Inside a drone's hull, the feet of two opposite rotor struts push towards each other with 28 N at full thrust, and something must carry that push across so that the thin side walls don't. The hull offers two cradles on one axis, 6.95 mm wide and open from above, whose end stops are 83.6 mm apart; from each side an M3 screw on that axis clamps the strut's foot and reaches 6.8 mm past the stop. The space is damp but closed, and 60 pieces are needed a year.

The load is small: on the 24.6 mm² left round the 3 mm thread of a 6.35 mm bar, 28 N is 1.1 MPa. The screws decide the piece, because they are tightened and undone whenever an arm is changed. Metal threads last there, so I turn it from 6061-T6 bright bar, which is light and doesn't rust.

A diameter of 6.35 mm is a stock size that drops into the cradle with 0.3 mm a side. It leaves 1.7 mm of metal round an M3 thread. The ends are faced to 83.6 mm, so the bar meets both stops.

Each end is drilled 11 mm deep and threaded for 9 mm. The screw's 6.8 mm therefore never reaches the end of the thread, and the strut is clamped before the screw can bottom. A 0.4 mm chamfer at each end helps it into the cradle.

The model, in CadQuery:

```python
"""Cross tie. Takes the thrust of the two upper struts across the hull."""

import cadquery as cq

LEAD_IN = 0.4
TIE_D, TIE_L, TIE_THREAD, TIE_DRILLED = 6.35, 83.6, 9, 11

tie = (
    cq.Workplane("XY")
    .circle(TIE_D / 2)
    .extrude(TIE_L)
    .edges("%CIRCLE")
    .chamfer(LEAD_IN)
)
for end in ("<Z", ">Z"):
    tie = tie.faces(end).workplane().hole(3, TIE_THREAD)
    tie = tie.faces(end).workplane().hole(2.5, TIE_DRILLED)

result = tie
```
